- Two field leads leave an alternator's hollow shaft at its rear end. This part holds them apart, near the axis and off the bore's edge.
- Shaft end: Ø60 mm, with a Ø30 mm bore whose mouth is chamfered by 3 mm at 45°.
- Leads: 10 mm² in sleeves, each needing a 9 mm passage, with 115 V DC between them. Behind the shaft they bend outward to terminals 83 mm from the axis.
- Room round the shaft's end: Ø80 mm.
- It turns with the shaft at 1,500 rpm, and is to be sized for 2,250 rpm.
- One per alternator, 500 a year.

The part has to insulate as well as hold, so it is plastic: PA6, turned from rod, parted off and drilled. A lathe makes 500 a year without a mould.

The spigot is 29.8 mm in diameter and 14 mm long. That leaves 0.1 mm all round for adhesive, and its tapered tip finds the bore. The head, Ø42 x 3 mm, reaches past the 36 mm mouth of the chamfer and stops on the shaft's end face, so the leads bend over plastic and not over steel.

Two 9 mm holes lie opposite each other, 7 mm from the axis, so the leads balance. Between them stand 5 mm of plastic, outside them 3.4 mm. At 2,250 rpm a lead there feels 0.007 m x (236 rad/s)² = 390 m/s². Lying against the bore's wall, 10.5 mm out, it would feel half as much again.

Square edges at the head's outer face would chafe the sleeves, just where the leads bend outward and their own weight at speed pulls them against the plastic. So a form cutter rounds these two mouths after drilling, to a radius of 1.5 mm, and leaves 2 mm of flat face between them.

The part in OpenSCAD (millimetres):

```openscad
// Lead bush.

$fn = 96;

LEAD_IN = 1.5;
LEAD_BORE_D = 30;
CLEAT_HOLE_D = 9;
BUSH_L = 14;
BUSH_HEAD_D = 42;
BUSH_HEAD_T = 3;
BUSH_PLAY = 0.2;
BUSH_HOLE_R = 7;
BUSH_HOLES = [90, 270];
BUSH_MOUTH_R = 1.5;  // the leads bend outward over it

eps = 0.01;

// Holes down from z = 0, open at both ends
module drill(r, angles, d, depth) {
    for (a = angles)
        rotate([0, 0, a])
            translate([r, 0, -depth - eps])
                cylinder(d = d, h = depth + 2 * eps);
}

// Rounds the holes' lower mouths, at that depth
module round_mouths(r, angles, d, depth, mouth_r) {
    for (a = angles)
        rotate([0, 0, a])
            translate([r, 0, -depth])
                rotate_extrude()
                    difference() {
                        translate([0, -eps])
                            square([d / 2 + mouth_r, mouth_r + eps]);
                        translate([d / 2 + mouth_r, mouth_r])
                            circle(r = mouth_r);
                    }
}

// Half section (r, z), from the spigot's end, on z = 0, down to the head's outer face.
module bush_profile() {
    r = (LEAD_BORE_D - BUSH_PLAY) / 2;
    head_r = BUSH_HEAD_D / 2;
    polygon([
        [0, 0],
        [r - 0.5, 0],
        [r, -LEAD_IN],
        [r, -BUSH_L],
        [head_r, -BUSH_L],
        [head_r, -BUSH_L - BUSH_HEAD_T],
        [0, -BUSH_L - BUSH_HEAD_T]
    ]);
}

difference() {
    rotate_extrude() bush_profile();
    drill(BUSH_HOLE_R, BUSH_HOLES, CLEAT_HOLE_D, BUSH_L + BUSH_HEAD_T);
    round_mouths(BUSH_HOLE_R, BUSH_HOLES, CLEAT_HOLE_D, BUSH_L + BUSH_HEAD_T, BUSH_MOUTH_R);
}
```
